On a welding robot's forearm drive, a toothed belt (HTD 5M, 12 mm wide) turns the hollow input of a strain wave reducer at three quarters of the speed of a motor pulley with 30 teeth; this is the driven pulley, 200 a year. The reducer's input offers a flat Ø60 face with a Ø38 boss 8 mm long and six M3 threads on Ø51, and a fixed Ø27 cable sleeve passes through its middle. Measured from that face, the belt runs from 1 to 13 mm and a lid closes the room at 23 mm, within a Ø72 round wall; the motor pulley's flange guides the belt on the reducer's side, and the peak torque here is 5.1 N m.

Three quarters of the speed from 30 teeth means 40 teeth, Ø62.5 over the tips. The belt pulls 5.1 / 0.0318 = 160 N at peak, which is light, so 6061-T6 is enough and keeps the inertia low. The blank is turned and the teeth are milled.

The bore is Ø38 and centres on the reducer's boss, which leaves the middle open for the cable sleeve. Six M3 screws pass right through and clamp the pulley to the face, so no key is needed.

The teeth are 14 mm wide, 1 mm more than the belt on each side. Only the lid side has a flange, Ø67 and 1.5 mm thick, turned in one piece. The motor pulley guards the other edge, and the open end lets the belt slide on. Behind the flange a Ø58 hub seats the screw heads. The pulley is 18.5 mm long, and with 3 mm heads it stays 1.5 mm off the lid.

The part in CadQuery (millimetres):

```python
"""Roll pulley."""

import math
import cadquery as cq

CLEAR = {3: 3.4, 4: 4.5, 5: 5.5, 6: 6.6, 8: 9, 10: 11, 12: 13.5}
BELT_PITCH = 5
BELT_CORD = 0.57
GROOVE = 3.3
GROOVE_DEEP = 2.2
PULLEY_RIM = 1.5
J4_INPUT = 38

teeth = 40
wide = 14
bore = J4_INPUT
hub = 58
length = 18.5
chamfer = 0.3

pulley_d = round(teeth * BELT_PITCH / math.pi - 2 * BELT_CORD, 2)
rim_d = round(pulley_d + 4)

pulley_blank = (
    cq.Workplane("XZ")
    .polyline([
        (bore / 2 + chamfer, 0),
        (pulley_d / 2 - chamfer, 0),
        (pulley_d / 2, chamfer),
        (pulley_d / 2, wide),
        (rim_d / 2, wide),
        (rim_d / 2, wide + PULLEY_RIM),
        (hub / 2, wide + PULLEY_RIM),
        (hub / 2, length - chamfer),
        (hub / 2 - chamfer, length),
        (bore / 2 + chamfer, length),
        (bore / 2, length - chamfer),
        (bore / 2, chamfer),
    ])
    .close()
    .revolve(360, (0, 0), (0, 1))
)

# One tooth space of a 5M pulley, opening towards +x from the centre of its root;
# its flanks are tangent to a circle at the root and a larger one at the mouth
deepest = pulley_d / 2 - GROOVE_DEEP + GROOVE / 2
root, mouth, apart = GROOVE / 2, GROOVE / 2 + 0.2, 2
cosine = (root - mouth) / apart
sine = math.sqrt(1 - cosine**2)
groove = (
    cq.Workplane("XY")
    .moveTo(apart + mouth * cosine, -mouth * sine)
    .lineTo(root * cosine, -root * sine)
    .threePointArc((-root, 0), (root * cosine, root * sine))
    .lineTo(apart + mouth * cosine, mouth * sine)
    .close()
    .extrude(wide)
    .val()
)
grooves = (
    cq.Workplane("XY")
    .polarArray(deepest, 0, 360, teeth)
    .eachpoint(lambda place: groove.moved(place))
)

J4_PULLEY_HOLES = (
    cq.Workplane("XY")
    .polarArray(51 / 2, 0, 360, 6)
    .circle(CLEAR[3] / 2)
    .extrude(length)
)

result = pulley_blank.cut(grooves).cut(J4_PULLEY_HOLES)
```
